A small teaching robot runs on two of these driven wheels, so 2,000 are needed a year. Measured from the wheel's middle plane, the gearmotor's face is 10.3 mm inboard. Its plastic shaft stands 9 mm out of that face, 5.4 mm across and 3.7 mm over two flats, with a 1.7 mm hole in its end for a 2.2 mm tapping screw with a head 4 mm across and 1.4 mm high. A rubber tyre, 64 mm in the bore and 9 mm wide, is stretched over the rim and must not creep off sideways. The wheel carries up to 15 N and 0.04 N m, in dry rooms. Pupils fit it by hand, and it must run without play.

Running without play means a socket that grips the shaft, the same on every piece. That justifies an injection mould, in ABS. The socket is 0.06 mm under the shaft's size, round it and across the flats, and has no draft. The inner boss reaches 8.5 mm inboard, so it takes in 7.2 mm of shaft, the 0.4 mm at its mouth being a chamfer that leads the shaft in and does not grip, and stops 1.8 mm short of the motor. The screw's head sinks into a recess in the outer hub.

The rim is 65.2 mm across and 8 mm wide, so the tyre is stretched by about 2%. A bead 0.4 mm high round its middle bites into the rubber and holds it sideways.

The mould parts in the middle of the 1.5 mm web, with 1° of draft on the rim and hubs. Six windows leave six spokes, which thicken toward the hub on the inner side by 1.2 mm. A round pad at each spoke's root gives an ejector pin a seat. Three shallow dimples mark the outer face.

The model, in CadQuery:

```python
"""Wheel. z = 0 is the middle of the web, where the mould parts; +z is outboard."""

import math
import cadquery as cq

TRACK = 117
RIM_D, RIM_BORE, RIM_W = 65.2, 61.8, 8
BEAD_H, BEAD_W = 0.4, 2  # bites into the tyre and keeps it on the rim
WEB_T, WHEEL_FILLET = 1.5, 0.4
WEB_SWELL = 1.2  # the spokes thicken toward the hub on their inner side
DRAFT = 1
SPOKES = 6
WINDOW_APEX, WINDOW_FROM, WINDOW_ANGLE, WINDOW_NOSE = 1.2, 8.2, 24.5, 1.3
HUB_D, HUB_OUT = 12, 4
LAND_D, LAND_H = 23, 0.15
BOSS_D, BOSS_IN = 9.6, 8.5
RECESS_D, RECESS_Z = 5.7, 2.4
WHEEL_SCREW_HOLE = 2.4
SOCKET_GRIP = 0.06  # a push fit on the shaft, round it and across its flats
PIP_D, PIP_R, PIP_DEPTH, PIPS = 1.8, 10.2, 0.8, 3
PAD_D, PAD_R = 3.5, 11  # a seat for an ejector pin at the root of each spoke, on the inner side
SHAFT_D = 5.4
SHAFT_FLAT = 3.7
SHAFT_OUT = 9
MOTOR_FACE = 48.2  # the gear case's outer face, from the robot's middle

lean, web, rim = math.tan(math.radians(DRAFT)), WEB_T / 2, RIM_W / 2
floor = MOTOR_FACE + SHAFT_OUT - TRACK / 2  # the shaft's end stops here
half_rim = [
    (RIM_BORE / 2, web),
    (RIM_BORE / 2 + lean * (rim - web), rim),
    (RIM_D / 2 - lean * rim, rim),
    (RIM_D / 2, BEAD_W / 2),
    (RIM_D / 2 + BEAD_H, BEAD_W / 2 - BEAD_H),
]
outline = [
    (0, -BOSS_IN),
    (BOSS_D / 2 - lean * BOSS_IN, -BOSS_IN),
    (BOSS_D / 2, -web - WEB_SWELL),
    *[(r, -z) for r, z in half_rim],
    *half_rim[::-1],
    (LAND_D / 2 + LAND_H, web),
    (LAND_D / 2, web + LAND_H),
    (HUB_D / 2, web + LAND_H),
    (HUB_D / 2 - lean * HUB_OUT, HUB_OUT),
    (RECESS_D / 2 + lean * HUB_OUT, HUB_OUT),
    (RECESS_D / 2, RECESS_Z),
    (0, RECESS_Z),
    (0, -BOSS_IN),
]
roots = (BOSS_D / 2, HUB_D / 2, RECESS_D / 2, RIM_BORE / 2)
section = (
    cq.Sketch()
    .polygon(outline)
    .vertices()
    .filter(lambda v: v.X > 1 and (abs(v.Y) > HUB_OUT - 0.01 or any(abs(v.X - r) < 0.01 for r in roots)))
    .fillet(WHEEL_FILLET)
    .reset()
)
wheel = cq.Workplane("XZ").placeSketch(section).revolve(360, (0, 0, 0), (0, 1, 0))

spread = math.tan(math.radians(WINDOW_ANGLE / 2))
corners = ((WINDOW_FROM, -1), (RIM_D, -1), (RIM_D, 1), (WINDOW_FROM, 1), (WINDOW_FROM, -1))
window = (
    cq.Sketch()
    .polygon([(r, s * spread * (r - WINDOW_APEX)) for r, s in corners])
    .vertices("<X")
    .fillet(WINDOW_NOSE)
    .reset()
)
opening = (
    cq.Workplane("XY")
    .placeSketch(window)
    .extrude(rim, both=True)
    .intersect(cq.Workplane("XY").circle((RIM_BORE - WHEEL_FILLET) / 2).extrude(rim, both=True))
)
for i in range(SPOKES):
    wheel = wheel.cut(opening.rotate((0, 0, 0), (0, 0, 1), i * 360 / SPOKES))

pads = (
    cq.Workplane("XY")
    .polarArray(PAD_R, 180 / SPOKES, 360, SPOKES)
    .circle(PAD_D / 2)
    .extrude(-(web + WEB_SWELL))
)
pips = (
    cq.Workplane("XY", origin=(0, 0, web + LAND_H))
    .polarArray(PIP_R, 180 / SPOKES, 360, PIPS)
    .circle(PIP_D / 2)
    .extrude(-PIP_DEPTH)
)
# socket for the 5.4 x 3.7 shaft of a BO or TT gearmotor; it grips, so it has no draft
socket = (
    cq.Workplane("XY", origin=(0, 0, floor))
    .placeSketch(
        cq.Sketch()
        .circle((SHAFT_D - SOCKET_GRIP) / 2)
        .rect(SHAFT_FLAT - SOCKET_GRIP, 2 * SHAFT_D, mode="i")
    )
    .extrude(-BOSS_IN)
)
wheel = wheel.union(pads).cut(pips).cut(socket)
mouth = wheel.faces("<Z").val().innerWires()[0]
wheel = wheel.newObject(mouth.Edges()).chamfer(0.4)
wheel = wheel.cut(cq.Workplane("XY").circle(WHEEL_SCREW_HOLE / 2).extrude(BOSS_IN, both=True))

result = wheel
```
